In a radiotherapy machine two wires, each 1 mm thick, take turns to leave a lead shield through one outlet. You design the block where their ways meet.

Datum: the outlet's axis, at the block's rear face; z points forward and y up. Two stainless guide tubes, 3.175 mm outside and about 2.2 mm inside, arrive from behind, parallel to z: one at (0, 0), the other at (−3.5, −2.7), which is 4.4 mm away. They must be joined leak-tight, as molten lead surrounds them later.

The block sits in a 30.1 mm hole in a 12 mm steel plate and ends flush with its front, at z = 40. It is fixed there for good.

New wires are fed in from the front, tail first, with a head of 1.3 mm, pointed to 0.4 mm, that may arrive 2 mm off the axis. It must find the way at (0, 0). No step may catch a wire from either side. 40 a year.

304 suits the tubes, brazes to them and welds into the plate. The block is a 30 mm bar, 40 mm long; the outside and the funnel are turned, and the bores are drilled in a jig.

At the rear, two sockets of 3.3 mm diameter and 3.5 mm depth hold the tubes with 0.06 mm a side for the braze. Behind their lead-ins, 1.1 mm of steel remains between them.

The way at (0, 0) runs straight through, so a straight tail fed from the front goes on into its own tube. One that leans 3° toward the other bore can stray into it, and the play in the common bore allows 4°. So the block alone misses this need. While a new wire is fed in, the other must be held in its own bore with its end 12 mm from the rear face, just behind the point where the bores part: beside its 1 mm only 1.2 mm is free, and the 1.3 mm head can't pass. A tail that stops there, about 28 mm behind the block's front, is drawn back, turned and fed in again; one that goes on has found its way. Before a source goes in, this must be tried with an inactive tail, turned all ways round. The other bore leans in by 13°, because 4.4 mm of offset is taken up over 19 mm. Both are 2.2 mm. The drill for the leaning one passes through its socket at 13°, and cuts a groove in the socket's outer wall, up to 0.2 mm deep over the first 1.3 mm. No drill could leave this socket plain, so the groove is drawn as part of the block; 2.2 mm of whole socket remains for the braze, over four times the tube's wall. From where they meet, the common bore is 2.4 mm, so a wire from behind passes into the wider hole and meets no edge there. From the front, the step back to 2.2 mm is a ledge of 0.1 mm a side, and a tube's end can stand in almost as far; the tip of the pointed head keeps 0.45 mm off the wall, and rides over both. At the sockets' bottoms a bore's edge can stand up to 0.1 mm in the way of a wire from behind, so the wires' front ends must be round.

At the front a 60° cone opens to 6 mm. A 1.3 mm head is caught up to 2.3 mm off the axis, a little more than asked. The front edge has a 0.5 mm chamfer for the weld.

CAD program (OpenSCAD, mm):

```openscad
// Junction.

$fn = 96;

AXIS_Z = 975;  // the channel axis over the floor
JUNCTION_D = 30;
JUNCTION_L = 40;
JUNCTION_GAP = 4.4;
JUNCTION_SOCKET = 3.5;
JUNCTION_FORK = 19;
JUNCTION_BORE = 2.4;
JUNCTION_MOUTH = 6;
GUIDE_BORE = 2.2;
BRAZE_SEAT = 3.3;
DRIVE_Z = 967;
DRUM_AT = [80, 70];
DRUM_H = 25;
DRUM_Z = 21;
WIRE_R = 57.2;
WIRE_X = DRUM_AT[0] - WIRE_R;
WIRE_Z = DRIVE_Z + DRUM_Z + DRUM_H / 2;
LEAD_IN = 0.3;
SIDES = [1, -1];
eps = 0.01;

function turned_about(p, angle) =
    [p.x * cos(angle) - p.y * sin(angle), p.x * sin(angle) + p.y * cos(angle)];

// A blind hole down from the origin that ends in the drill's point.
module pointed(d, depth) {
    rotate_extrude()
        polygon([[0, eps], [0, -depth - 0.3 * d], [d / 2, -depth], [d / 2, eps]]);
}

// A lead-in at the mouth of a hole.
module eased(d, size = LEAD_IN) {
    rotate_extrude()
        polygon([[0, eps], [0, -size], [d / 2, -size], [d / 2 + size, 0], [d / 2 + size, eps]]);
}

INLETS = [for (side = SIDES) [side * WIRE_X, WIRE_Z - AXIS_Z]];
TUBE_OFFSET = norm(INLETS[0]);
TUBE_SWING = 2 * asin(JUNCTION_GAP / 2 / TUBE_OFFSET);
TUBE_STARTS = [[0, 0], INLETS[1] - turned_about(INLETS[1], -TUBE_SWING)];

// The two bores that run together; the straight one is meant for a new source's tail.
module junction_forks() {
    for (p = TUBE_STARTS)
        translate([p.x, p.y, JUNCTION_SOCKET])
            rotate([0, atan2(norm(p), JUNCTION_FORK), atan2(-p.y, -p.x)])
                translate([0, 0, -back])
                    rotate([180, 0, 0])
                        pointed(GUIDE_BORE, JUNCTION_FORK + back);
}

function funnel_length(mouth, bore) = (mouth - bore) / 2 / tan(30);

r = JUNCTION_D / 2;
back = JUNCTION_SOCKET + 1;  // the forks' drills come from behind the rear face, and the leaning one grooves its socket's wall

difference() {
    rotate_extrude()
        polygon([
            [0, 0],
            [r, 0],
            [r, JUNCTION_L - 0.5],
            [r - 0.5, JUNCTION_L],
            [JUNCTION_MOUTH / 2, JUNCTION_L],
            [0, JUNCTION_L - funnel_length(JUNCTION_MOUTH, 0)]
        ]);

    for (p = TUBE_STARTS)
        translate([p.x, p.y, 0])
            rotate([180, 0, 0]) {
                pointed(BRAZE_SEAT, JUNCTION_SOCKET);
                eased(BRAZE_SEAT);
            }

    junction_forks();

    translate([0, 0, JUNCTION_L])
        pointed(JUNCTION_BORE, JUNCTION_L - JUNCTION_SOCKET - JUNCTION_FORK + 2);
}
```
